On a palletizing robot, each levelling-rod pin is held in its lug by a plate on the lug's far face. A screw through the plate pulls the pin's head against the bearings.

- Lug bore 20 mm, its edge chamfered to at most 21.6 mm.
- The pin ends 1 mm inside the lug and has a central M8 thread, 16 mm deep.
- The flat round the bore is 38 mm across on the smallest lug.
- The plate carries the screw's full pull and must not dish into the bore.
- A cable conduit swings past some of these joints, so no screw head may stand out.
- Dust and oil mist; removed for service.
- 800 a year.

The plate bridges a 21.6 mm opening and takes the screw's pull in its middle, so it needs thickness more than width. I make it 32 mm across and 7 mm thick, turned and parted from C45 bar, then painted against rust. The face on the lug and the countersink are masked and stay bare, because paint there would creep under the screw's pull and slacken it.

With 1 mm chamfers it bears on a ring from 21.6 to 30 mm, about 340 mm², inside the 38 mm flat.

The 9 mm hole has a countersink 18 mm wide, which takes an M8 countersunk head flush with the face. Nothing is left for the conduit to catch on. The cone is 4.5 mm deep, so 2.5 mm of straight hole remain under it. An M8 × 20 screw then passes 7 mm of plate and the 1 mm gap, and holds 12 mm of thread in the pin.

The part in FreeCAD (millimetres):

```python
"""Pin end plate."""

import FreeCAD as App
import Part
from FreeCAD import Vector

CLEAR = {3: 3.4, 4: 4.5, 5: 5.5, 6: 6.6, 8: 9, 10: 11, 12: 13.5, 16: 18}

END_PLATE_D = 32
END_PLATE_T = 7
LEAD = 1
SINK_D = 18

# turned plate with a lead-in chamfer on each outer corner
plate = Part.makeCylinder(END_PLATE_D / 2, END_PLATE_T)
rims = [e for e in plate.Edges if isinstance(e.Curve, Part.Circle)]
plate = plate.makeChamfer(LEAD, rims)

# through hole with a 90 degree countersink in the top face
r = CLEAR[8] / 2
sink_depth = SINK_D / 2 - r
drill = Part.makeCylinder(r, END_PLATE_T)
sink = Part.makeCone(r, SINK_D / 2, sink_depth, Vector(0, 0, END_PLATE_T - sink_depth))

result = plate.cut(drill).cut(sink).removeSplitter()
Part.show(result)
```
